At each end of a robot's two rubber tracks an idler wheel turns the track round, with the track's inner face 108 mm from the axle and up to 9.3 kN on the wheel when its tensioner meets its stop. Measured from the track's middle, two rows of guide horns, 25 mm high, run at 14 to 30 mm on both sides, and the carrier's arms stand at 56 mm or more. At a front idler the tensioner's spring cup, 58 mm across and in line with the track's middle, reaches to 53 mm from the axle. The wheel turns on two sealed 6205 bearings with C4 play (25 x 52 x 15 mm), whose inner rings are held 74 mm apart by a sleeve on the axle. It works in grit and water beside fires and may reach 80 °C, in a machine where mass counts; 160 are needed a year.

The horns divide the wheel into two treads, 216 mm across and 21 mm wide, with a 66 mm gap that leaves each row 3 mm. Between them the hub is only 102 mm thick, which leaves the spring cup 2 mm; the treads leave it 4 mm on each side. Turned from 6061 it weighs about 5 kg, where steel would weigh 15. It is one billet, with the gap plunged, and hard anodised against grit. The bearing seats are 17 mm deep, and the 46 mm bore between them leaves shoulders 74 mm apart, to match the sleeve. Aluminium outgrows a steel ring by 11e-6 x 52 x 60 K = 0.034 mm at 80 °C, so the seats are bored 0.04 mm tight. But P7 lets a seat be only 0.021 mm tight, and a ring may be 0.013 mm under size: such a pair is loose from some 35 °C, so every bearing goes in with a retaining compound that holds to 180 °C. A seat 0.04 mm tight also takes some 0.02 mm of its bearing's play, which is all that a normal one has; hence C4. Overall the wheel is 108 mm wide, at least 2 mm clear of each arm.

The part in build123d (millimetres):

```python
"""Idler."""

from build123d import *

IDLER_R = 108
WHEEL_HALF = 54
WHEEL_GAP = 33
WHEEL_SEAT = 37
HOT_HUG = 0.04  # a P7 bore: so much under size, an aluminium wheel still grips a full-size bearing at 80 C; a retaining compound holds looser pairs


def outline(points, radius=0):
    with BuildSketch() as shape:
        with BuildLine():
            Polyline(*points, close=True)
        make_face()
        if radius:
            fillet(shape.vertices(), radius)
    face = shape.sketch.face()
    return face if face.normal_at().Z > 0 else -face


def turned(start, outside, inside=(), lead=0.5):
    """Half section about z. outside, inside: (diameter, z where it ends), or (diameter, z, diameter there) for a cone; diameter 0 is solid. lead chamfers both ends."""
    def run(steps, way):
        points, z = [], start
        for d, end, *cone in steps:
            points += [(d / 2, z), ((cone or [d])[0] / 2, end)]
            z = end
        (r0, z0), (r1, z1) = points[0], points[-1]
        if lead and r0 and r0 == points[1][0]:
            points[:1] = [(r0 - way * lead, z0), (r0, z0 + lead)]
        if lead and r1 and r1 == points[-2][0]:
            points[-1:] = [(r1, z1 - lead), (r1 - way * lead, z1)]
        return [p for p, q in zip(points, [None] + points) if p != q]

    return Plane.XZ * outline(run(outside, 1) + run(inside or [(0, outside[-1][1])], -1)[::-1])


r = IDLER_R
hub_d = 102

with BuildPart() as wheel:
    revolve(turned(-WHEEL_HALF, [(2 * r, -WHEEL_GAP), (hub_d, WHEEL_GAP), (2 * r, WHEEL_HALF)], [(52 - HOT_HUG, -WHEEL_SEAT), (46, WHEEL_SEAT), (52 - HOT_HUG, WHEEL_HALF)], 1), Axis.Z)

result = wheel.part
```
